Joins the twelve coils of a potted motor winding to its three supply leads. Angles run from the first coil.
- Coils: every 30°. Each sends up two 0.85 wires, at radius 42, 10° either side of its middle.
- It rests on an insulating wall of about 92 to 95 across, 14 above the stack.
- Housing bore round it: 101. A casting mandrel of 67.2 fills the middle.
- Supply leads of 1.5 mm² at radius 37, at -30°, -20° and -10°.
- Four coils in series make a phase, and the three phases meet in a star.
- Two sensor leads, 1.4 thick, rise past it at 30°, at radii 36 and 38.
- Epoxy is poured from above and must fill the coils below without trapped air.
- 5.5 A continuous, 14 A peak, from a 400 V drive.
- 600 a year.

Twenty-four wires and three leads have to meet in fixed places, every time alike. A glass-epoxy circuit board does that, where hand-made joints would depend on the winder. It is FR4, 1.6 thick over its copper.

The ring is 98 outside and 69 inside. It covers its supporting wall, and clears the housing by 1.5 all round and the mandrel by 0.9. The band is 14.5 wide, but over each coil the resin's hole leaves the conductors only 4.5 outside it and 5 inside; at the sensor leads' slot, only the outer 4.5 is left.

Coil wires enter 1.2 holes, and the supply leads 1.9 holes. All are plated through, with pads of 2.4 and 3.4 on both faces.

A closed ring would dam the resin. Over each coil there is a 5 mm hole, where resin runs down and air comes up. The hole at 30° is opened to the bore as a 5 mm slot, so the sensor leads can rise through it without being threaded.

A bare board would join nothing, so both faces carry tracks. In 70 µm copper a track 3 wide has 0.21 mm², about twice what 5.5 A needs on an outer face for 10 K of warming, and it leaves 0.75 on each side in the 4.5 lane. The short spurs from track to coil wire are 2 wide; their 0.14 mm² is still above the 0.11 needed.

The rotor has ten poles, which sets the order of the coils. From lead to star:
- U, at -30°: coils at 270°, 240°, 90° and 60°.
- V, at -20°: coils at 330°, 300°, 120° and 150°.
- W, at -10°: coils at 30°, 0°, 210° and 180°.

All twelve coils are wound the same way round, and the tracks feed those at 0°, 90°, 120°, 210°, 240° and 330° backward. No lane holds two tracks side by side on one face, so none cross, and separate tracks and pads lie at least 2 apart. Only one track passes the sensor leads' slot, outside it.

CAD program (build123d, mm):

```python
"""Connection ring."""

import math
from build123d import *

TEETH = 12
BOARD_T = 1.6
RING_D, RING_BORE, RING_VENT_D, TAIL_R, TAIL_ANGLE, TAIL_HOLE = 98, 69, 5, 42, 10, 1.2
PHASE_PAD_R, PHASE_PAD_ANGLES, PHASE_HOLE = 37, (-30, -20, -10), 1.9  # U, V, W
RING_NOTCH_ANGLE = 30
COPPER_T, TRACK_W, SPUR_W, TAIL_PAD_D, PHASE_PAD_D = 0.07, 3, 2, 2.4, 3.4  # the holes' sizes are as plated
# Middles of the two lanes that the resin's holes leave
INNER_R, OUTER_R = (RING_BORE / 2 + TAIL_R - RING_VENT_D / 2) / 2, (TAIL_R + RING_VENT_D / 2 + RING_D / 2) / 2
# Tracks of each face: lane, angles of the coil wires, angle of the supply lead
LOWER_TRACKS = [
    (INNER_R, [-100], [-30]), (INNER_R, [-20], [-20]), (INNER_R, [20], [-10]),  # U, V, W
    (INNER_R, [70, 160, 190], []),  # star
    (OUTER_R, [10, 40], []), (OUTER_R, [50, 80], []), (OUTER_R, [110, 140], []), (OUTER_R, [170, 200], []), (OUTER_R, [-140, -10], [])]
UPPER_TRACKS = [(INNER_R, [130, 310], []), (OUTER_R, [100, 230], []), (OUTER_R, [250, 280], []), (OUTER_R, [290, 320], [])]


def polar(r, angle):
    return r * math.cos(math.radians(angle)), r * math.sin(math.radians(angle))


TAILS = [polar(TAIL_R, side * TAIL_ANGLE) for side in (-1, 1)]
PHASE_PADS = [polar(PHASE_PAD_R, angle) for angle in PHASE_PAD_ANGLES]


def ring_plan():
    """The resin runs down, and the air comes up, through a hole over each coil."""
    with BuildSketch() as plan:
        Circle(RING_D / 2)
        Circle(RING_BORE / 2, mode=Mode.SUBTRACT)
        with PolarLocations(TAIL_R, TEETH):
            Circle(RING_VENT_D / 2, mode=Mode.SUBTRACT)
        with PolarLocations(TAIL_R, 1, RING_NOTCH_ANGLE):
            Rectangle(TAIL_R, RING_VENT_D, align=(Align.MAX, Align.CENTER), mode=Mode.SUBTRACT)
    return plan.sketch


def copper_plan(tracks):
    """One face: each track runs along its lane, with a spur to each coil wire; every hole has a pad."""
    with BuildSketch() as plan:
        for r, wires, leads in tracks:
            past = math.degrees(TRACK_W / 2 / r)
            first, last = min(wires + leads) - past, max(wires + leads) + past
            with BuildLine():
                outside = CenterArc((0, 0), r + TRACK_W / 2, first, last - first)
                inside = CenterArc((0, 0), r - TRACK_W / 2, first, last - first)
                Line(outside @ 0, inside @ 0)
                Line(outside @ 1, inside @ 1)
            make_face()
            for angle in wires:
                with PolarLocations((r + TAIL_R) / 2, 1, angle):
                    Rectangle(abs(r - TAIL_R), SPUR_W)
        with PolarLocations(0, TEETH), Locations(*TAILS):
            Circle(TAIL_PAD_D / 2)
        with Locations(*PHASE_PADS):
            Circle(PHASE_PAD_D / 2)
    return plan.sketch


with BuildPart() as board:
    with BuildSketch(Plane.XY.offset(COPPER_T)):
        add(ring_plan())
    extrude(amount=BOARD_T - 2 * COPPER_T)
    for z, tracks in ((0, LOWER_TRACKS), (BOARD_T - COPPER_T, UPPER_TRACKS)):
        with BuildSketch(Plane.XY.offset(z)):
            add(copper_plan(tracks))
        extrude(amount=COPPER_T)
    with BuildSketch():
        with PolarLocations(0, TEETH), Locations(*TAILS):
            Circle(TAIL_HOLE / 2)
        with Locations(*PHASE_PADS):
            Circle(PHASE_HOLE / 2)
    extrude(amount=BOARD_T, mode=Mode.SUBTRACT)

result = board.part
```
